A shaft carries the turning of a handwheel into a valve's worm gearbox, outdoors at the wheel end and in grease at the other. From the worm's middle, two 15 mm bushes lie 21 to 36 mm out on each side; one side is closed at 38 mm, and on the other a rubber lip seal stands at 37 to 44 mm and the wheel's 26 mm long hub begins at 125 mm. The worm and the wheel have 15 mm bores and parallel 4 mm cross holes, at 16 and 136.5 mm on the wheel's side, and the shaft is pushed in through the seal from that side; a hand puts up to 60 N on the rim, 68.5 mm from the axis and 183 mm out, and 3,000 shafts are needed each year.

Every neighbour has a 15 mm bore, so one diameter serves throughout. Bright C45 bar is cut, drilled, ground to 14.96 mm and zinc plated for the exposed end.

Sixty newtons at the rim bend the shaft most at the outer bush, with 60 × 147 = 8,820 N mm. Even on the weakest section, 181 mm³ at the worm's cross hole, that would be 49 MPa, so plain bar is strong enough.

The length is 190 mm. The inner end stops 2 mm short of the closed bore, and the outer end stands 3 mm beyond the wheel's hub.

Two 4 mm cross holes match those in worm and wheel. The worm's hole has to pass the seal's lip during assembly, so both its mouths are countersunk to 5 mm. The wheel's hole never reaches the lip and stays plain. Both ends have a 1 mm chamfer, which opens the lip gently.

The part in FreeCAD (millimetres):

```python
"""Input shaft."""

import FreeCAD as App
import Part
from FreeCAD import Vector

PLAY = 0.04  # off each running shaft
END_CHAMFER = 1
WORM_PIN_Z = 16
SHAFT_D = 15
SHAFT_TAIL, SHAFT_L = 36, 190
PIN_D = 4
PIN_MOUTH = 5  # of the cross hole that passes the seal's lip
WHEEL_X = 125
WHEEL_PIN_Z = 11.5

shaft = Part.makeCylinder((SHAFT_D - PLAY) / 2, SHAFT_L, Vector(0, 0, -SHAFT_TAIL))
end_edges = [e for e in shaft.Edges if isinstance(e.Curve, Part.Circle)]
shaft = shaft.makeChamfer(END_CHAMFER, end_edges)

for z in (WORM_PIN_Z, WHEEL_X + WHEEL_PIN_Z):
    pin_hole = Part.makeCylinder(
        PIN_D / 2, 2 * SHAFT_D, Vector(-SHAFT_D, 0, z), Vector(1, 0, 0)
    )
    shaft = shaft.cut(pin_hole)

# 90 degree countersinks, as deep as their radius
for x in (SHAFT_D / 2, -SHAFT_D / 2):
    countersink = Part.makeCone(
        PIN_MOUTH / 2, 0, PIN_MOUTH / 2, Vector(x, 0, WORM_PIN_Z), Vector(-x, 0, 0)
    )
    shaft = shaft.cut(countersink)

result = shaft
Part.show(result)
```
